- Frees a pluggable module from its cage: a forward pull lifts two cage flaps, then draws the module out.
- Datum: module's rear tip, x forwards; heat-sink face z=0; centre y=0.
- Flap tips: x 33.8, resting in side pockets with floors at |y| 7.7; free once lifted past |y| 8.925. Behind them a notch in each pocket's shoulder, z 3.0–5.5, carries the same floor back to x 31.5. Nothing may pass |y| 9.175.
- Side grooves: floor |y| 8.65, from z 1.5; in front of x 64.1 open down to the nose's underside.
- Nose underside: z −0.3 in front of x 64.1, where a step gives the rest stop; room down to z −0.9.
- Front stops: x 69.4, |y| over 7.3, z 6.6–7.7. Travel 1.9.
- Cover slots near x 35: |y| 7.7–8.4, roof z 7.75.
- Springs: 1.5 diameter, x 54.8 to 46.8, |y| 7.7, z 4.25.
- Soft handle: grips from x 72 forwards, centred on |y| 8.4.
- Pull 30 N; 0–70 °C; 100,000 a year.

Both flaps must lift together, so one strip forms two arms joined by a bridge under the nose. It is 0.4 mm half-hard 304 stainless, stamped and bent in a progressive die, with inside bend radii of 0.4 mm.

Each arm dips 1.05 mm into its pocket and rises again at 30°. After 1.9 mm of travel the tip's flat lies under the flap at |y| 9.15, which is 0.22 mm above the shoulder's edge. I estimate 500 MPa in the tips at 30 N; half-hard strip yields at 760 MPa.

Lugs bent inward press on the springs. Hooks at the top meet the front stops, and the bridge meets the rest stop. A leg at each arm's end runs in the cover's slot and keeps the tip from springing outward. The front tangs step in by 0.55 mm and have four 1.2 mm holes each, through which the handle keys.

CAD program (CadQuery, mm):

```python
"""Slider. x = 0 at the module's rear tip, but x runs rearwards here: the brief's x 33.8 is x = -33.8."""

from math import cos, radians, tan
import cadquery as cq

HALF = 18.35 / 2
HEIGHT = 8.5
STOP = -4.2
LATCH = STOP - 29.6
SEAM = 7.0
ROOM = 0.15
STRIP, BEND_R, ARM_OUT = 0.4, 0.4, 9.15
ARM_MID = ARM_OUT - STRIP / 2
ARM_LOW, ARM_HIGH, ARM_END = 1.6, 6.9, LATCH - 0.6
ARM_Z = (ARM_LOW + ARM_HIGH) / 2
RAMP, RAMP_ANGLE, DIP, WEDGE_ANGLE = -40, 10, 1.05, 30
DIP_X = RAMP + DIP / tan(radians(RAMP_ANGLE))
TIP_END = -31.65
TIP_H = 2.1
LEG_FRONT = ARM_END - 1.2
LEG_TOP = 7.6
BRIDGE_FRONT, BRIDGE_END, BRIDGE_Z = -70.6, -64.1, -0.85  # joins the arms under the nose
HOOK_FRONT, HOOK_END, HOOK_Z, HOOK_Y = -67.5, -63, SEAM + ROOM, 7.5
WINDOW_FRONT, WINDOW_END, WINDOW_H = -48, -44.4, 2.6
LUG_X, LUG_Y, LUG_H = -46.8, 7.0, 1.6
TANG_LOW, TANG_HIGH, JOG, JOG_IN, JOG_ANGLE = 1.2, 6.4, -70.9, 0.55, 32
TANG_END, TANG_HOLE, TANG_HOLES = -77, 1.2, [(x, z) for x in (-75.7, -73.6) for z in (2.65, 4.95)]


def band(workplane, points, radius, width):
    """A band of even width along rounded corners."""
    points = [cq.Vector(x, y) for x, y in points]
    legs = [(b - a).normalized() for a, b in zip(points, points[1:])]
    normals = [cq.Vector(-leg.y, leg.x) for leg in legs]

    # points of the middle line, each with its normal; three per bend
    line = [(points[0], normals[0])]
    for i, corner in enumerate(points[1:-1]):
        turn = legs[i].getAngle(legs[i + 1])
        setback = radius * tan(turn / 2)
        inward = (legs[i + 1] - legs[i]).normalized()
        line += [
            (corner - legs[i] * setback, normals[i]),
            (corner + inward * (radius / cos(turn / 2) - radius), (normals[i] + normals[i + 1]).normalized()),
            (corner + legs[i + 1] * setback, normals[i + 1]),
        ]
    line.append((points[-1], normals[-1]))

    left = [p + n * (width / 2) for p, n in line]
    right = [p - n * (width / 2) for p, n in line]
    outline = workplane.moveTo(right[0].x, right[0].y)
    for rail in (left, right[::-1]):
        outline = outline.lineTo(rail[0].x, rail[0].y)
        for i in range(1, len(rail) - 1, 3):
            outline = outline.lineTo(rail[i].x, rail[i].y).threePointArc(rail[i + 1], rail[i + 2])
        outline = outline.lineTo(rail[-1].x, rail[-1].y)
    return outline.close()


ARM_LINE = [(TANG_END, ARM_MID - JOG_IN), (JOG - JOG_IN / tan(radians(JOG_ANGLE)), ARM_MID - JOG_IN), (JOG, ARM_MID), (RAMP, ARM_MID),
            (DIP_X, ARM_MID - DIP), (DIP_X + DIP / tan(radians(WEDGE_ANGLE)), ARM_MID), (TIP_END, ARM_MID)]
BRIDGE_ROOT, HOOK_ROOT = BRIDGE_Z + STRIP + BEND_R, HOOK_Z - BEND_R
ARM_SIDE = [(TANG_END, TANG_LOW), (BRIDGE_FRONT, TANG_LOW), (BRIDGE_FRONT, BRIDGE_ROOT), (BRIDGE_END, BRIDGE_ROOT), (BRIDGE_END, ARM_LOW),
            (ARM_END, ARM_LOW), (ARM_END, ARM_Z - TIP_H / 2), (TIP_END, ARM_Z - TIP_H / 2), (TIP_END, ARM_Z + TIP_H / 2), (ARM_END, ARM_Z + TIP_H / 2),
            (ARM_END, LEG_TOP), (LEG_FRONT, LEG_TOP), (LEG_FRONT, ARM_HIGH), (HOOK_END + 0.5, ARM_HIGH), (HOOK_END + 0.5, TANG_HIGH),
            (HOOK_END, TANG_HIGH), (HOOK_END, HOOK_ROOT), (HOOK_FRONT, HOOK_ROOT), (HOOK_FRONT, TANG_HIGH), (TANG_END, TANG_HIGH)]

middle = BEND_R + STRIP / 2

side = (
    cq.Workplane("XZ")
    .polyline(ARM_SIDE)
    .close()
    .extrude(-HALF)
    .edges("|Y")
    .filter(lambda e: min(abs(e.Center().z - BRIDGE_ROOT), abs(e.Center().z - HOOK_ROOT)) > 0.01)
    .fillet(STRIP / 2)
)
window = (
    cq.Workplane("XZ")
    .center((WINDOW_FRONT + WINDOW_END) / 2, ARM_Z)
    .rect(WINDOW_END - WINDOW_FRONT, WINDOW_H)
    .extrude(-HALF)
)
# the pull tab keys through these
tang_holes = cq.Workplane("XZ").pushPoints(TANG_HOLES).circle(TANG_HOLE / 2).extrude(-HALF)
arm = (
    side.cut(window)
    .cut(tang_holes)
    .intersect(band(cq.Workplane("XY"), ARM_LINE, middle, STRIP).extrude(HEIGHT, both=True))
)

lug_line = [(WINDOW_FRONT, ARM_MID), (LUG_X + STRIP / 2, ARM_MID), (LUG_X + STRIP / 2, LUG_Y)]
lug = band(cq.Workplane("XY", origin=(0, 0, ARM_Z)), lug_line, middle, STRIP).extrude(LUG_H / 2, both=True)

hook_line = [(ARM_MID, ARM_Z), (ARM_MID, HOOK_Z + STRIP / 2), (HOOK_Y, HOOK_Z + STRIP / 2)]
hook = band(cq.Workplane("YZ", origin=(HOOK_FRONT, 0, 0)), hook_line, middle, STRIP).extrude(HOOK_END - HOOK_FRONT)

bridge_line = [(0, BRIDGE_Z + STRIP / 2), (ARM_MID, BRIDGE_Z + STRIP / 2), (ARM_MID, ARM_Z)]
bridge = band(cq.Workplane("YZ", origin=(BRIDGE_FRONT, 0, 0)), bridge_line, middle, STRIP).extrude(BRIDGE_END - BRIDGE_FRONT)

result = arm.union(lug).union(hook).union(bridge).mirror("XZ", union=True)
```
